Infrared emitters let a small toy aircraft sense a wall and the floor, but light that leaks sideways blinds its receiver. Each emitter needs a cover round its sides. Both positions use the same part. Datum: the front face of the emitter's flange.

- Emitter: 3.0 mm across, domed tip 4.3 mm ahead; flange 3.8 mm across and 1.0 mm thick behind the datum.
- The covered emitter passes a hole of 5.2 mm.
- Looking ahead: the outside of the toy's wall is 4.3 mm in front of the datum.
- Looking down: the table is 7.3 mm in front of the datum and must not be touched. The receiver stands 9.7 mm to the side, and its lowest point is 5.3 mm in front of the datum.
- Fitted by hand; must stay on through knocks and vibration.
- Two in each toy, so 200,000 a year.

A soft sleeve holds by its own stretch, so I choose TPE, which needs no glue. Its black must be carbon black, which stops infrared; many black dyes let it through. It is injection moulded, and its elasticity lets it come off the core.

The tube is 4.9 mm across and reaches 6.5 mm past the flange. That is 1.2 mm beyond the receiver's lowest point, so there is no straight path from the emitter to it, and still 0.8 mm off the table. On the emitter that looks ahead it stands 2.2 mm out of the wall.

The bore grips the 3 mm body at 2.75 mm, a stretch of 9 per cent. Ahead of the grip it opens to about 3.4 mm at the mouth and leaves the beam free. A skirt 1 mm long, with a 3.7 mm bore, stretches over the flange and stops light that leaves there.

The part in CadQuery (millimetres):

```python
"""Shroud."""

import cadquery as cq

FLANGE = 1
SHROUD_D, SHROUD_LENGTH, SHROUD_SEAT, SHROUD_GRIP, SHROUD_SKIRT = 4.9, 6.5, 2.8, 2.75, 3.7


def make_shroud():
    """A soft sleeve, stretched over a 3 mm emitter and its flange."""
    r, bore = SHROUD_D / 2, SHROUD_GRIP / 2
    return (
        cq.Workplane("XZ")
        .polyline([
            (bore + 0.25, 0),
            (SHROUD_SKIRT / 2, 0),
            (SHROUD_SKIRT / 2, -FLANGE),
            (r, -FLANGE),
            (r - 0.07, SHROUD_LENGTH),
            (bore + 0.32, SHROUD_LENGTH),
            (bore + 0.25, SHROUD_SEAT + 0.2),
            (bore, SHROUD_SEAT),
            (bore, 0.3),
        ])
        .close()
        .revolve(360, (0, 0, 0), (0, 1, 0))
    )


result = make_shroud()
```
